Driven by a 20-tooth pinion of module 1.5 at 75 mm centre distance, this gear slows a vehicle's traction motor four to one and passes up to 60 N m to an upright shaft at 750 rpm, in oil. With the bearing cone under it as zero, the shaft is 22 mm thick with a 6 x 6 x 20 key, a 32 mm nut clamps down at 26 mm, the pinion's teeth reach from 13 to 33 mm, and the casing's ceiling is at 36 mm, higher over the nut. Below lie four screw heads, 8.5 mm wide and up to 12.5 mm high on a 66 mm circle, which are put in and tightened with the gear already in place; the yearly need is 500.

Four to one on 20 teeth means 80 teeth, 123 mm over the tips. At 60 N m the tooth force is only 1 kN, so an 18 mm face is ample. The teeth run all day at nearly 5 m/s, though, so the gear is 16MnCr5, hobbed, case-hardened and polished.

A 36 mm hub stands on the bearing cone and lifts the web to 14 mm, which clears the screw heads by 1.5 mm. Four 12 mm holes on their circle let the screws through, heads and all, and a key after them. The web is 12 mm thick and the rim 18, so the nut sits in a 6 mm recess and saves that height. The bore is ground after hardening, and a broached keyway takes the torque. Each tooth is thinned by 0.12 mm for backlash.

The model, in CadQuery:

```python
"""Spur gear."""

from math import acos, cos, degrees, pi, radians, sin, tan
import cadquery as cq


def polar(radius, angle):
    return radius * cos(radians(angle)), radius * sin(radians(angle))


SPUR_M = 1.5
SPUR_TEETH = 80
SPUR_BACKLASH = 0.12
SPUR_KEY = (6, 6, 20, 3.5, 2.8)
CARTRIDGE_HOLE_R = 33
ACCESS_D = 12  # through the web, for the four screws below the gear
SPUR_BORE, SPUR_HUB, SPUR_FROM, SPUR_TO, SPUR_SEAT = 22, 36, 14, 32, 26
SPUR_RIM, SPUR_TIP = 102, SPUR_M * (SPUR_TEETH + 2)
CHAMFER, FILLET = 0.5, 2


def half_section():
    bore, hub, rim, tip = SPUR_BORE / 2, SPUR_HUB / 2, SPUR_RIM / 2, SPUR_TIP / 2
    return (
        cq.Workplane("XZ")
        .moveTo(bore + CHAMFER, 0)
        .lineTo(hub - CHAMFER, 0)
        .lineTo(hub, CHAMFER)
        .lineTo(hub, SPUR_FROM - FILLET)
        .tangentArcPoint((hub + FILLET, SPUR_FROM), relative=False)
        .lineTo(tip - CHAMFER, SPUR_FROM)
        .lineTo(tip, SPUR_FROM + CHAMFER)
        .lineTo(tip, SPUR_TO - CHAMFER)
        .lineTo(tip - CHAMFER, SPUR_TO)
        .lineTo(rim + CHAMFER, SPUR_TO)
        .lineTo(rim, SPUR_TO - CHAMFER)
        .lineTo(rim, SPUR_SEAT + FILLET)
        .tangentArcPoint((rim - FILLET, SPUR_SEAT), relative=False)
        .lineTo(bore + CHAMFER, SPUR_SEAT)
        .lineTo(bore, SPUR_SEAT - CHAMFER)
        .lineTo(bore, CHAMFER)
        .close()
    )


def involute(sketch, module, teeth, backlash, addendum=1.05, dedendum=1.25, pressure=20):
    """A spur gear's outline, with a tooth on +x."""
    pitch, alpha = module * teeth / 2, radians(pressure)
    base, root, tip = pitch * cos(alpha), pitch - dedendum * module, pitch + addendum * module
    middle_r = (root + tip) / 2

    def half(r):
        a = acos(base / r)
        return degrees((pi * module / 2 - backlash) / (2 * pitch) + tan(alpha) - alpha - tan(a) + a)

    sketch = sketch.moveTo(*polar(root, -half(root)))
    for k in range(teeth):
        middle = 360 * k / teeth
        sketch = (
            sketch
            .threePointArc(polar(middle_r, middle - half(middle_r)), polar(tip, middle - half(tip)))
            .lineTo(*polar(tip, middle + half(tip)))
            .threePointArc(polar(middle_r, middle + half(middle_r)), polar(root, middle + half(root)))
        )
        if k < teeth - 1:
            sketch = sketch.lineTo(*polar(root, middle + 360 / teeth - half(root)))
    return sketch.close()


def tooth_gaps(module, teeth, backlash, low, high):
    """All that a hob takes off a blank."""
    blank = cq.Workplane("XY", origin=(0, 0, low)).circle(module * (teeth / 2 + 2))
    return involute(blank, module, teeth, backlash).extrude(high - low)


keyway = cq.Workplane("XY").box(
    SPUR_BORE / 2 + SPUR_KEY[4], SPUR_KEY[0], SPUR_TO, centered=(False, True, False)
)

access_holes = (
    cq.Workplane("XY")
    .polarArray(CARTRIDGE_HOLE_R, 20, 360, 4)
    .circle(ACCESS_D / 2)
    .extrude(SPUR_TO)
)

result = (
    half_section()
    .revolve(360, (0, 0, 0), (0, 1, 0))
    .cut(tooth_gaps(SPUR_M, SPUR_TEETH, SPUR_BACKLASH, SPUR_FROM, SPUR_TO))
    .cut(keyway)
    .cut(access_holes)
)
```
